Please design the outer body of the roller that sets the thickness of a sushi rice sheet. A steel core inside it carries the loads.

Datum: the middle of the 188 mm wide sheet, x along the axis, drive end negative.
- Core: hexagon bar, 11 mm across flats, from -115.8 to 120. At its drive end a steel socket, 18 mm across and 10 mm long, reaches to -125.8. A 3 mm pin at x = -104 must lock body and core.
- Opposing roller: 44.6 mm across, axis 49.65 mm away at the thinnest setting, where the sheet is 5 mm.
- Free end: runs in a 16.3 mm socket from 115.2 to 120.
- Guide cheeks pass 8.6 mm from the axis, between 94.6 and 98.3 on both sides.
- Around the drive socket, 15 mm of radius is free beyond x = -112.

Rice presses with 150 N; torque is 4 N m, 7 N m in a jam, at 43 rpm. Washed by hand at 60 °C. One per machine, 1,200 a year.

Thickness fixes the radius: 49.65 - 22.3 - 5.05 = 22.3 mm. The working length is 188 mm, the sheet's width. HDPE is safe with food and hot water, and a body this thick is better turned from rod than moulded.

The cheeks allow a neck of at most 8.6 mm radius. I use 16 mm diameter, which also runs in the free end's socket with 0.3 mm of play. Fillets of 2 mm ease the step to the body and still just clear the cheeks.

A broached hexagon, 10.9 mm across flats, grips the core by 0.1 mm, so torque passes along the whole length. The thinnest neck wall, over the hexagon's corners, is 1.7 mm. The drive end widens to 26 mm for 4 mm of plastic round the steel socket.

The surface has 28 flutes, 0.8 mm deep, crossed by 31 turned rings at 6 mm pitch. That leaves small knobs, about 1.5 x 3 mm, that carry the rice along.

The model, in CadQuery:

```python
"""Lower forming roller."""

from math import sqrt
import cadquery as cq

ROLLER_HALF = 94
LOWER_R = 22.3
NECK_D = 16
NECK_FILLET = 2
LOWER_FLUTES = (28, 5, 0.8)
KNOB_PITCH, KNOB_RING = 6, (4, 0.7)  # the rings that cut the lower forming roller's ribs into knobs: the tool's diameter, depth
HEAD_D = 26
HEAD_END = 125.8
STUB_END = 120
INSERT_D = 18
INSERT_LENGTH = 10
ROLLER_CORE = 11
CORE_PIN_X = -104
PIN_PILOT = 2.9


def turned(profile):
    """Revolves (radius, height) points about the z axis."""
    return cq.Workplane("XZ").polyline(profile).close().revolve(360, (0, 0, 0), (0, 1, 0))


def stepped(start, steps, lead=0.4):
    """The profile of a shaft from (diameter, end) steps, with a lead-in at each end."""
    points, z = [], start
    for d, end in steps:
        points += [(d / 2, z), (d / 2, end)]
        z = end
    (r0, z0), (r1, z1) = points[0], points[-1]
    return [(0, z0), (r0 - lead, z0), (r0, z0 + lead), *points[1:-1], (r1, z1 - lead), (r1 - lead, z1), (0, z1)]


def cutter_radius(radius, d, depth):
    """How far from a roller's axis the centre of a round hollow lies."""
    return radius + d / 2 - depth


KNOB_RINGS = [KNOB_PITCH * k for k in range(-int(ROLLER_HALF // KNOB_PITCH), int(ROLLER_HALF // KNOB_PITCH) + 1)]
INSERT_SEAT, CORE_SEAT, INSERT_BACK = INSERT_D - 0.1, ROLLER_CORE - 0.1, INSERT_LENGTH - HEAD_END


def roller_blank(radius):
    """Along z; a forming roller's head takes the drive insert."""
    profile = stepped(-HEAD_END, [(HEAD_D, -113), (NECK_D, -ROLLER_HALF), (2 * radius, ROLLER_HALF), (NECK_D, STUB_END)], 1)
    blank = (
        turned(profile)
        .edges("%CIRCLE")
        .filter(lambda e: abs(e.radius() - NECK_D / 2) < 0.001 and e.Center().z < ROLLER_HALF + 1)
        .fillet(NECK_FILLET)
    )
    r = INSERT_SEAT / 2
    return blank.cut(
        turned([(0, -HEAD_END), (r + 0.4, -HEAD_END), (r, 0.4 - HEAD_END), (r, INSERT_BACK), (0, INSERT_BACK)])
    )


count, d, depth = LOWER_FLUTES

rings = (
    cq.Workplane("XZ")
    .pushPoints([(cutter_radius(LOWER_R, *KNOB_RING), z) for z in KNOB_RINGS])
    .circle(KNOB_RING[0] / 2)
    .revolve(360, (0, 0, 0), (0, 1, 0))
)
flutes = (
    cq.Workplane("XY", origin=(0, 0, -ROLLER_HALF - 1))
    .polarArray(cutter_radius(LOWER_R, d, depth), 0, 360, count)
    .circle(d / 2)
    .extrude(2 * ROLLER_HALF + 2)
)

# for the core and its pin
core = (
    cq.Workplane("XY", origin=(0, 0, INSERT_BACK))
    .polygon(6, 2 * CORE_SEAT / sqrt(3))
    .extrude(STUB_END - INSERT_BACK)
)
pin = cq.Workplane("XZ").moveTo(0, CORE_PIN_X).circle(PIN_PILOT / 2).extrude(NECK_D, both=True)

result = roller_blank(LOWER_R).cut(rings).cut(flutes).cut(core).cut(pin)
```
